A busbar bender controls its angle by measuring how far the ram has moved. A small arm on the ram's rear face drives the rod of a linear transducer mounted above the cylinder. Heights are from the lower of two M5 threads in that face.

- Ram: the second M5 thread is 14 mm up, the ram's top 23 mm up.
- Transducer rod: 6 mm across, parallel to the stroke, 75.5 mm up, straight above both M5 threads. Its end has an M4 thread and faces the ram.
- Cylinder: with the ram drawn back, its front face stands 10 mm behind the ram and covers both M5 threads. Nothing may touch it.
- Travel 210 mm, read to 0.01 mm. The only load is the rod's light drag, in both directions.
- Indoors, with copper dust.
- 200 pieces a year.

The tight place is the 10 mm between ram and cylinder. A flat strip 5 mm thick leaves half of it free, provided that nothing stands out at the back. An M5 cap head is 5 mm high and would touch the cylinder, so both ram screws are countersunk flush.

The rod's screw goes in from the other side. Its head sits above the ram's top, where there is room, and the rod's end bears on the arm's rear face.

Thickness matters for the reading too, because any bending of the arm counts as ram travel. The strip is 20 mm wide, and the rod pulls on it 61.5 mm above the upper ram screw. Each newton of drag bends it by 61.5³ / (3 x 210,000 x 208) = 0.002 mm, a fifth of the smallest step that is read.

Mild steel S235 is enough at this load, since stiffness decides and stronger steel is no stiffer. The outline is laser cut, then the holes are drilled and countersunk.

The part in CadQuery (millimetres):

```python
"""Transducer arm. z points up, with the lower M5 thread at z = 97; x points back toward the cylinder, with the ram's rear face at x = 465."""

import cadquery as cq

CLEARANCE = {3: 3.4, 4: 4.5, 5: 5.5, 6: 6.6, 8: 9, 10: 11, 12: 13.5, 16: 17.5}
BEND_RAM_LENGTH = 365
BEND_RAM_REACH = 10  # from the cylinder's front face to the ram, drawn back
YOKE_SPAN = 840
UPRIGHT_H = 150
RAM_END_X = YOKE_SPAN - BEND_RAM_LENGTH - BEND_RAM_REACH
GAUGE_Y = -35
GAUGE_SIZE = 33
GAUGE_PLATE_T = 6
GAUGE_Z = UPRIGHT_H + GAUGE_PLATE_T + GAUGE_SIZE / 2
GAUGE_ARM_T = 5
GAUGE_ARM_SCREW_D = 5
GAUGE_ARM_SCREW_Z = (97, 111)
GAUGE_ROD_SCREW_D = 4
ARM_Z = (88, GAUGE_Z + 8)

arm = (
    cq.Workplane("YZ", origin=(RAM_END_X, GAUGE_Y, sum(ARM_Z) / 2))
    .rect(20, ARM_Z[1] - ARM_Z[0])
    .extrude(GAUGE_ARM_T)
    .edges("|X")
    .fillet(3)
)

# Clearance holes, countersunk for sunk heads
arm = (
    arm.copyWorkplane(cq.Workplane("YZ", origin=(RAM_END_X + GAUGE_ARM_T, GAUGE_Y, 0)))
    .pushPoints([(0, z) for z in GAUGE_ARM_SCREW_Z])
    .cskHole(CLEARANCE[GAUGE_ARM_SCREW_D], 2 * 1.12 * GAUGE_ARM_SCREW_D, 90)
)
arm = (
    arm.copyWorkplane(cq.Workplane("YZ", origin=(RAM_END_X + GAUGE_ARM_T, GAUGE_Y, 0)))
    .pushPoints([(0, GAUGE_Z)])
    .hole(CLEARANCE[GAUGE_ROD_SCREW_D])
)

result = arm
```
